- Reduces a pump's stroke by pushing its swashplate toward zero tilt.
- Datum: the port block's front face; distances run forward. The piston moves parallel to the pump's shaft, 80 mm from it.
- Fixed guide: a 25.97 mm round stem that ends at 69 mm, on a hexagon foot 8 mm high. Oil at up to 280 bar comes out of its end and must push the piston forward with 14.9 kN.
- Slipper: a flat brass sole, 29 mm across, bears on the piston's front. That front stands at 76.4 mm at full stroke and 100.5 mm at none. The slipper slides sideways, up to 2.1 mm off centre.
- Room: the turning barrel reaches 62 mm from the shaft's axis and the housing wall begins at 98 mm.
- Oil bath, no separate seal.
- 400 a year.

Since the oil arrives through a fixed stem, the piston is a cup that slides over it. A 26 mm bore gives 531 mm² x 28 MPa = 14.9 kN and seals by 0.03 mm of play alone.

Both the bore and the crown rub, so I turn it from 100Cr6 and harden it right through. The crown is then ground and the bore honed. At the blind end the bore is 0.6 mm wider for 4 mm, where the hone runs out.

The outside is 32 mm, which leaves 2 mm to the barrel and 2 mm to the housing. The wall is thinnest at that run-out, 2.7 mm, and sees about 153 MPa at 280 bar.

The length of 66 mm follows from the travel. At zero tilt the cup still covers 34 mm of the stem. At full stroke it stops 2.4 mm short of the hexagon, and the inside of the 6 mm crown clears the stem's end by 1.4 mm.

CAD program (CadQuery, mm):

```python
"""Control piston. A cup that slides over its guide; its crown lies at z = 0."""

import cadquery as cq

RUN_OUT, RUN_OUT_L = 0.6, 4  # blind bores are wider at their floors, where the hone or reamer runs out
CONTROL_D = 26
CONTROL_OD = 32
CONTROL_L = 66
CROWN = 6

cup = (
    cq.Workplane("XY")
    .circle(CONTROL_OD / 2)
    .extrude(-CONTROL_L)
    .faces("|Z")
    .edges()
    .chamfer(0.5)
)

bore = cq.Workplane("XY", origin=(0, 0, -CROWN)).circle(CONTROL_D / 2).extrude(-CONTROL_L)
run_out = cq.Workplane("XY", origin=(0, 0, -CROWN)).circle((CONTROL_D + RUN_OUT) / 2).extrude(-RUN_OUT_L)

result = cup.cut(bore).cut(run_out)
```
